- Guides the 1 mm string from which a toy cable car hangs, close to the end of the car's carrier.
- Axle: a fixed ABS stub, 6 mm in diameter. The wheel has 4.8 mm between a 7.6 mm boss and a 10 mm retaining disc.
- The string runs under the wheel. Its centre must lie 5.5 mm below the axle's axis and midway along the 4.8 mm.
- Turns both ways at about 310 rpm (180 mm/s of string).
- Load: under 1 N in use, up to 13 N when a child tugs the car.
- Dry, indoors, no grease; a child slides it on.
- Two per car, 100,000 a year.

The string's centre is 5.5 mm from the axis, so with 1 mm string the groove's root is 10 mm across. The bore is 6.25 mm, which gives 0.25 mm of running play on the stub and leaves 1.9 mm of wall under the groove. A width of 4.5 mm leaves 0.3 mm of end float.

Acetal is chosen because it runs dry on an ABS stub with little friction or wear; a rolling bearing would be wasted at 310 rpm and 1 N.

The groove is 1.1 mm wide at the root, so the string stays centred, and opens to 2.5 mm at the mouth to catch it. Flanges of 13 mm stand 1.5 mm above the root, more than the string's thickness. The bore has a lead-in at both ends, so the wheel goes on either way round. Two slides form the groove in the mould.

The part in build123d (millimetres):

```python
"""Side wheel."""

from build123d import *

PLAY = 0.25  # on the diameter of a running fit
ROUND = 0.5  # on edges and in corners
LEAD = 0.4  # lead-in chamfers
STUB_D = 6
RIM_W, GROOVE_ROOT_W, GROOVE_MOUTH_W = 4, 1.6, 2.2
WHEEL, WHEEL_W = (13, 10), 4.5
STRING_D = 1


def turned(points, rounded=()):
    """Revolves a half section of (radius, z) about Z, with a fillet at the corners named."""
    with BuildSketch(Plane.XZ) as section:
        Polygon(*points, align=None)
        for corner in rounded:
            fillet(section.vertices().sort_by_distance((*corner, 0))[0], ROUND)
    revolve(section.sketch, Axis.Z)


def groove(size, z=0, width=RIM_W, root=GROOVE_ROOT_W, mouth=GROOVE_MOUTH_W):
    """The rim of a grooved wheel from its rear face to its front face, as (radius, z)."""
    r, r_root = size[0] / 2, size[1] / 2
    half = [(r - 0.2, width / 2), (r, width / 2 - 0.2), (r, mouth / 2), (r_root, root / 2)]
    return [(a, z - b) for a, b in half] + [(a, z + b) for a, b in half[::-1]]


r = (STUB_D + PLAY) / 2
with BuildPart() as wheel:
    turned([(r + 0.2, -WHEEL_W / 2), *groove(WHEEL, 0, WHEEL_W, STRING_D + 0.1, GROOVE_MOUTH_W + 0.3), (r + 0.2, WHEEL_W / 2), (r, WHEEL_W / 2 - LEAD), (r, LEAD - WHEEL_W / 2)])

result = wheel.part
```
